This is the load-bearing half of a flat robot joint drive; twelve are needed a year. Heights are from the mounting face, positive toward the output. It carries a crossed roller bearing 51 mm across, from 0 to −5, and ahead of it a shaft seal 53 x 4, flush at +5.5. Behind the bearing come a 0.5 mm thrust ring and a ring gear 54 mm across, from −5.5 to −18.5, which reacts 30 N m. A clamping ring M55 x 0.75, 11 mm long, closes the gear room from behind. The motor's stator has a 60 mm bore and lies from −9 to −27, with coil ends 2.5 mm longer, out to 78 mm across. A rear case 98 mm across meets the part at −5; it has an 89.4 mm bore and is held by four M2.5 screws on a 93 mm circle. The motor's wires pass over the edge of its rotor, which is 86 mm across and starts at −9, and run back in a bay of the rear case's wall, which reaches out to 95 mm across. The link has a 56.3 mm bore and eight M3 screws on an 85 mm circle. The gear room holds grease; the motor stays dry.

Bearing, gear and stator must share one axis, so a single tube carries them all. Bearing seat, gear seat and thread are turned in one chucking from 6061, and the part is anodised.

The tube is 3 mm thick between the 54 mm gear seat and the stator, and 2.5 mm at the thread. Two windows through it take 4 mm keys for the ring gear; the keys are bonded in, so that no grease passes them to the motor. At 30 N m each key pushes with about 560 N on 6 mm of straight flank, some 32 MPa in the aluminium.

The gear's shoulder stops 0.3 mm short of the bearing's back, so the clamp always grips the bearing. A relief in the 5 mm flange leaves 3.5 mm of air over the coil ends, and a milled pocket lets the motor's wires over the rotor's edge. A 56 mm pilot centres the link, and a 1 mm spigot the rear case.

CAD program (build123d, mm):

```python
"""Front housing. Carries the output's seal and bearing, and on one tube the ring gear inside and the stator outside. The tube's mouth is threaded for the lock ring."""

import math
from build123d import *

CLEAR = {2.5: 2.9, 3: 3.4, 4: 4.5, 5: 5.5}  # ISO 273
EDGE = 0.3
PLAY = 0.05
CASE_D = 98
PILOT_D = 56
PILOT_H = 5.5
MOUNT_PCD = 85
MOUNT_N = 8
MOUNT_CLOCK = 22.5
OUTPUT_D = 43
FRONT_T, SPIGOT_D, SPIGOT_H, RELIEF_D, RELIEF_Z = 5, 89.4, 1, 78, -3
RIB_PCD = 93
RIB_N = 4
RIB_CLOCK = 45
SCALLOP_D = 7
SCALLOP_H = 2.7
CROSS_OD = 51
CROSS_B = 5
CROSS_LIP = 47.5
CROSS_PLAY, CROSS_NIP = 0.015, 0.3  # the bearing's thin outer ring slides in (H7); the gear seat's shoulder stops so far short of its back
OUTPUT_SEAL = (OUTPUT_D, 53, 4)
RING_D = 54
RING_B = 13
RING_KEY, RING_KEY_Z, RING_KEYS = (4, 10, 1.1), -11.8, 2  # keys DIN 6885 in windows of the tube: width, length, depth in the ring
THRUST_RING = (53.8, 46.2, 0.5)
LOCK_D = 55
LOCK_RELIEF = 1.5
STATOR_BORE = 60
STATOR_Z = -9
STACK = 18
STATOR_SEAT = 63
SUN_BACK = -CROSS_B - THRUST_RING[2] - RING_B
LEAD_AT = 270
LEAD_POCKET = (33, 47.6, 11.8, -2, 3)


def polar(r, angle):
    return r * math.cos(math.radians(angle)), r * math.sin(math.radians(angle))


def bolt_circle(pcd, count, clock=0):
    return [polar(pcd / 2, clock + 360 * k / count) for k in range(count)]


def corners(profile):
    """A turned profile of (diameter, z) or (diameter, z, chamfer), as (radius, z) with the chamfers cut."""
    points, out = [Vector(p[0] / 2, p[1]) for p in profile], []
    for k, (p, given) in enumerate(zip(points, profile)):
        sides = (points[k - 1], points[(k + 1) % len(points)])
        out += [p + (q - p).normalized() * given[2] for q in sides] if len(given) > 2 else [p]
    return [(round(p.X, 4), round(p.Y, 4)) for p in out]


def section(profile):
    """The sketch that a turned piece is revolved from."""
    with BuildSketch(Plane.XZ) as sketch:
        with BuildLine():
            Polyline(*corners(profile), close=True)
        make_face()
    return sketch.sketch


def rounds(points, d, plane=Plane.XY):
    """A sketch of equal circles."""
    with BuildSketch(plane) as sketch:
        with Locations(*points):
            Circle(d / 2)
    return sketch.sketch


def level(z):
    return Plane.XY.offset(z)


MOUNT_HOLES, RIB_HOLES = bolt_circle(MOUNT_PCD, MOUNT_N, MOUNT_CLOCK), bolt_circle(RIB_PCD, RIB_N, RIB_CLOCK)
SEAL_Z = PILOT_H - OUTPUT_SEAL[2]
FRONT_PROFILE = [
    (OUTPUT_SEAL[1], PILOT_H, EDGE), (PILOT_D, PILOT_H, EDGE), (PILOT_D, 0), (CASE_D, 0, EDGE), (CASE_D, -FRONT_T), (SPIGOT_D - PLAY, -FRONT_T),
    (SPIGOT_D - PLAY, -FRONT_T - SPIGOT_H, EDGE), (STATOR_SEAT, -FRONT_T - SPIGOT_H), (STATOR_SEAT, STATOR_Z), (STATOR_BORE - PLAY, STATOR_Z),
    (STATOR_BORE - PLAY, STATOR_Z - STACK, EDGE), (LOCK_D, STATOR_Z - STACK), (LOCK_D, SUN_BACK + LOCK_RELIEF), (RING_D, SUN_BACK + LOCK_RELIEF, EDGE),
    (RING_D, CROSS_NIP - CROSS_B), (CROSS_OD + CROSS_PLAY, CROSS_NIP - CROSS_B, EDGE), (CROSS_OD + CROSS_PLAY, 0), (CROSS_LIP, 0), (CROSS_LIP, SEAL_Z), (OUTPUT_SEAL[1], SEAL_Z)]


def trough(inner, outer, z):
    """The sketch of a ring-shaped pocket's floor."""
    with BuildSketch(level(z)) as sketch:
        Circle(outer / 2)
        Circle(inner / 2, mode=Mode.SUBTRACT)
    return sketch.sketch


def key_seat(d, z, width, length, depth, *_):
    """The sketch that a key's window is cut from: it lies inside the bore on the +x side, and is extruded outward through the tube."""
    with BuildSketch(Plane((d / 2 - depth, 0, z), x_dir=(0, 0, 1), z_dir=(1, 0, 0))) as sketch:
        SlotOverall(length, width)
    return sketch.sketch


def lead_pocket(inset=0):
    start, end, wide, floor, corner = LEAD_POCKET
    with BuildSketch(level(floor)) as sketch:
        with PolarLocations((start + end) / 2, 1, LEAD_AT):
            RectangleRounded(end - start - 2 * inset, wide - 2 * inset, corner - inset)
    return sketch.sketch


with BuildPart() as housing:
    revolve(section(FRONT_PROFILE), Axis.Z)
    extrude(trough(STATOR_SEAT, RELIEF_D, RELIEF_Z), -FRONT_T, mode=Mode.SUBTRACT)
    for turn in PolarLocations(0, RING_KEYS):
        extrude(turn * key_seat(RING_D, RING_KEY_Z, *RING_KEY), 2 * RING_KEY[0], mode=Mode.SUBTRACT)
    extrude(lead_pocket(), -FRONT_T, mode=Mode.SUBTRACT)
    extrude(rounds(MOUNT_HOLES, 3), -FRONT_T - SPIGOT_H, mode=Mode.SUBTRACT)
    with Locations(*RIB_HOLES):
        CounterBoreHole(CLEAR[2.5] / 2, SCALLOP_D / 2, SCALLOP_H, FRONT_T + SPIGOT_H)

result = housing.part
```
